Design the ring by which a robot tool changer grips its tool. It sits in the aluminium tool plate, in a recess 124 mm wide and 11 mm deep; below the floor the plate is open to 104 mm. Heights count down from the plate's face, which the ring may not pass.

Eight 15 mm balls, at 0, 45, 90 degrees and so on, move outward from a steel nose of 93 mm. They meet the ring with their centres 42.74 mm from the axis and 15 mm down. They push outward with 36 kN in all, and the ring must turn this into an equal pull toward the robot. The nose may arrive 2 mm off centre.

Six M10 bolts on a 125 mm circle, the first at 30 degrees, need 18 mm of free width for their heads. The ring can be held only from the plate's back, which may be drilled to suit. Any ring must fit any robot. We need 300 a year.

An equal pull from an outward push means a contact at 45 degrees, so each ball gets a sloping race under the bore's lower edge. The race is a 15.875 mm cylinder, close to the ball's size, which spreads the load better than a plain cone would.

The ring is turned from 16MnCr5 tube, drilled and scalloped, case-hardened, then ground on its pilot, faces and races so that all eight balls share the load.

The 94 mm bore opens to 97 mm over the first 4 mm, to guide the nose in. Twelve M6 threads on a 114 mm circle take 36 / 12 = 3 kN each from screws behind the plate. Six 18 mm cut-outs in the rim let the bolt heads through.

One 6 mm dowel sets the angle. Its hole is a slot, 0.4 mm longer along the radius, because so thin a ring grows and goes oval in the quench. The outside, 0.04 mm smaller than the recess, does the centring.

The model, in FreeCAD:

```python
"""Lock ring."""

from math import cos, radians, sin, tan
import FreeCAD as App
import Part
from FreeCAD import Vector

COUNTERBORE = {4: 8, 6: 11, 10: 18}
PILOT_PLAY = 0.04
BOLT_CIRCLES = (125, 160)
BOLT_FIRST = 30
RING_D = 124
LOCKED = 4.5
DOWEL_PLAY = 0.03
BALLS, BALL_D, BALL_Z = 8, 15, -15
CAM_Z = -29
CAM_NOSE_H = 5.5
ENTRY_H = 1.5
CREST_D = 70.5
BACK_ANGLE, BACK_H, LOCK_ANGLE = 8, 1.4, 7  # tapers of the cam inside the nose, which drives the balls out; the cam's sizes serve here only to find where the balls lock
STEP_Z = CAM_Z + CAM_NOSE_H
CREST_Z = STEP_Z + ENTRY_H
LOCK_Z = CREST_Z + BACK_H
CREST_R = CREST_D / 2
LOCK_R = CREST_R - BACK_H * tan(radians(BACK_ANGLE))
BALL_OUT = LOCK_R + (BALL_Z - LOCK_Z) * tan(radians(LOCK_ANGLE)) + BALL_D / 2 / cos(radians(LOCK_ANGLE))
BALL_LOCKED = BALL_OUT - LOCKED * tan(radians(LOCK_ANGLE))
RING_T, RING_BORE, RING_MOUTH, RING_LEAD = 11, 94, 97, 4
RING_SCREWS, RING_DOWEL = 114, 6
RING_DOWEL_SLIDE = 0.4  # the dowel's hole is this much longer along the radius, as the thin ring grows and goes oval in the quench
RACE_ANGLE, RACE_D = 45, 15.875
RACE_OFFSET = (RACE_D - BALL_D) / 2 - 0.01
RACE_R, RACE_Z = BALL_LOCKED - RACE_OFFSET * cos(radians(RACE_ANGLE)), BALL_Z - RACE_OFFSET * sin(radians(RACE_ANGLE))


def circle(shape, count, first=0):
    """Copies of a shape, evenly spaced about the z axis."""
    return [shape.rotated(Vector(0, 0, 0), Vector(0, 0, 1), first + 360 * k / count) for k in range(count)]


def sunk(d, depth, r):
    """A hole's cylinder, down from z = 0 at radius r on the x axis."""
    return Part.makeCylinder(d / 2, depth, Vector(r, 0, -depth))


def turned(profile):
    """Revolves a list of (r, z) about the z axis."""
    # Drawn on the y axis, so that the seam falls where a bolt and a ball cut the ring
    points = [Vector(0, r, z) for r, z in profile]
    face = Part.Face(Part.makePolygon(points + points[:1]))
    return face.revolve(Vector(0, 0, 0), Vector(0, 0, 1), 360)


def slot(length, width, x):
    """A slot along x in the XY plane, with its arcs' centres length apart."""
    a, b, r = x - length / 2, x + length / 2, width / 2
    return Part.Face(Part.Wire([
        Part.LineSegment(Vector(a, -r, 0), Vector(b, -r, 0)).toShape(),
        Part.Arc(Vector(b, -r, 0), Vector(b + r, 0, 0), Vector(b, r, 0)).toShape(),
        Part.LineSegment(Vector(b, r, 0), Vector(a, r, 0)).toShape(),
        Part.Arc(Vector(a, r, 0), Vector(a - r, 0, 0), Vector(a, -r, 0)).toShape(),
    ]))


FLANGE_R = (RING_D - PILOT_PLAY) / 2
RING_OUTSIDE = [(FLANGE_R - 0.3, 0), (FLANGE_R, -0.3), (FLANGE_R, 0.6 - RING_T), (FLANGE_R - 0.6, -RING_T)]
RING_INSIDE = [(RING_MOUTH / 2, 0), (RING_BORE / 2, -RING_LEAD), (RING_BORE / 2, 0.3 - RING_T), (RING_BORE / 2 + 0.3, -RING_T)]

part = turned(RING_OUTSIDE + RING_INSIDE[::-1])
holes = circle(sunk(6, RING_T, RING_SCREWS / 2), 12, 15)
holes += circle(sunk(COUNTERBORE[10], RING_T, BOLT_CIRCLES[0] / 2), 6, BOLT_FIRST)
holes.append(slot(RING_DOWEL_SLIDE, RING_DOWEL + DOWEL_PLAY, RING_SCREWS / 2).extrude(Vector(0, 0, -RING_T)))
for hole in holes:
    part = part.cut(hole)

# A sloping scallop under the bore for each ball
race = Part.makeCylinder(RACE_D / 2, RACE_D, Vector(0, 0, -RACE_D / 2))
race.rotate(Vector(0, 0, 0), Vector(0, 1, 0), 180 - RACE_ANGLE)
race.translate(Vector(RACE_R, 0, RACE_Z))
for scallop in circle(race, BALLS):
    part = part.cut(scallop)

result = part.removeSplitter()
Part.show(result)
```
